Guide for the sliding lens barrel of a laser cutting head, set in height by hand.

- Datum: underside of a 6 mm carriage plate; the laser ray comes down through it on the guide's axis.
- Fixing: two M4 screws from below, 18 mm each side of the axis, into threads above the plate.
- Barrel: 21.94 mm across, 110 mm long. Its top is 25 mm below the datum at nominal focus; it moves 5 mm down and 20 mm up.
- A 30 mm nozzle on the barrel rises to 108 mm below the datum at most.
- An M4 thumb screw, 87 mm below the datum and square to the line of the fixing screws, locks the barrel in its groove.
- The head accelerates at 10 m/s² and should be light. Smoke around it.
- 300 a year.

The lens must stay square to the ray wherever it is locked, so I want a long guide. The tube hangs 94 mm down, which leaves 14 mm over the nozzle at its highest. Even with the barrel fully lowered, 64 mm of it stays inside.

It is turned from 6061 bar, reamed to 22 mm for a 0.06 mm sliding fit, and black anodised.

Screw access sets the outside. The tube is 28 mm across, so a 7 mm screw head at 18 mm radius clears it by 0.5 mm. A flange 46 mm across and 4 mm thick takes the two screws.

A 3 mm wall is thin for the thumb screw. The last 14 mm therefore swell to a 32 mm collar, with 5 mm of wall and seven turns of M4. At 32 mm, a 3 mm hexagon key still passes it to reach the flange screws.

The part in build123d (millimetres):

```python
"""Head tube. It hangs from z = 0; the lens barrel slides in it."""

from build123d import *

CLEAR = {3: 3.4, 4: 4.5, 5: 5.5, 6: 6.6, 8: 9, 10: 11}  # clearance holes
LEAD_IN = 0.5
HEAD_SCREWS = (-18, 18)
HEAD_TUBE_D, HEAD_FLANGE, HEAD_COLLAR, HEAD_TUBE_L, LOCK_Z = 28, (46, 4), (32, 14), 94, 7
BARREL_OD = 22
UP = (0, 0, 1)
DOWN = (0, 0, -1)
RIGHT = (1, 0, 0)
LEFT = (-1, 0, 0)
REAR = (0, 1, 0)
BASE = (Align.CENTER, Align.CENTER, Align.MIN)
CUT = Mode.SUBTRACT


def at(point, z=UP, x=None):
    """A place: its origin, and where its z and x axes point."""
    z = Vector(z)
    return Plane(origin=point, z_dir=z, x_dir=x or (REAR if abs(z.X) > 0.9 else RIGHT)).location


def bosses(d, points, along, length, mode=Mode.ADD):
    with Locations(*[at(p, along) for p in points]):
        Cylinder(d / 2, length, align=BASE, mode=mode)


def holes(d, points, along, depth):
    bosses(d, points, along, depth, CUT)


def turned(profile):
    """Revolves an outline of (radius, z) about z."""
    with BuildSketch(Plane.XZ) as half:
        Polygon(*profile, align=None)
    revolve(half.sketch.faces(), Axis.Z)


r, (flange_d, flange_t), (collar_d, collar_l), c = BARREL_OD / 2, HEAD_FLANGE, HEAD_COLLAR, LEAD_IN
with BuildPart() as head:
    turned([(r, 0), (r, c - HEAD_TUBE_L), (r + c, -HEAD_TUBE_L), (collar_d / 2 - c, -HEAD_TUBE_L), (collar_d / 2, c - HEAD_TUBE_L), (collar_d / 2, collar_l - HEAD_TUBE_L),
            (HEAD_TUBE_D / 2, collar_l + 8 - HEAD_TUBE_L), (HEAD_TUBE_D / 2, -flange_t), (flange_d / 2, -flange_t), (flange_d / 2, 0)])
    holes(CLEAR[4], [(0, y, 0) for y in HEAD_SCREWS], DOWN, flange_t)
    holes(4, [(collar_d / 2, 0, LOCK_Z - HEAD_TUBE_L)], LEFT, collar_d / 2)

result = head.part
```
